At the end of an aluminium microwave waveguide, 86.36 × 43.18 mm inside with 2.03 mm walls, a sliding block is set once by a push rod of 9.94 mm on the guide's axis and then stays put for years. This part closes the guide's end for good, guides the rod through 50 mm of travel, locks it from above, and stops both the block on its inner face and the rod's 24 mm knob on its outer face. Forces are those of a hand, the air is dry, and 30 are wanted a year.

Closing an aluminium guide permanently means a weld, so the cap is aluminium too: 6061-T6, milled from flat bar.

Its outline is the tube's own outside, 90.42 × 47.24 mm. It butts against the end, and the weld runs round the outside, away from the face that stops the block.

The thickness of 20 mm comes from the rod. It gives a guide twice as long as the rod's diameter, so 0.06 mm of play lets the rod tilt by only about 0.06/20, or 0.2 degrees. The 10 mm hole is reamed after welding, since the heat would distort it.

Halfway through the thickness an M5 thread runs from the top down to the rod's hole. A screw in it presses on the rod and locks the setting. Both large faces stay plain, as they are the end stops.

CAD program (OpenSCAD, mm):

```openscad
// Short cap.

$fn = 96;

guide_a = 86.36;  // WR340
guide_b = 43.18;
guide_wall = 2.03;
guide_wide = guide_a + 2 * guide_wall;
guide_high = guide_b + 2 * guide_wall;
short_cap = 20;
short_rod = 10;
eps = 0.01;

difference() {
    translate([-short_cap, -guide_wide / 2, -guide_high / 2])
        cube([short_cap, guide_wide, guide_high]);

    translate([-short_cap - eps, 0, 0])
        rotate([0, 90, 0])
            cylinder(d = short_rod, h = short_cap + 2 * eps);

    translate([-short_cap / 2, 0, 0])
        cylinder(d = 5, h = guide_high);
}
```
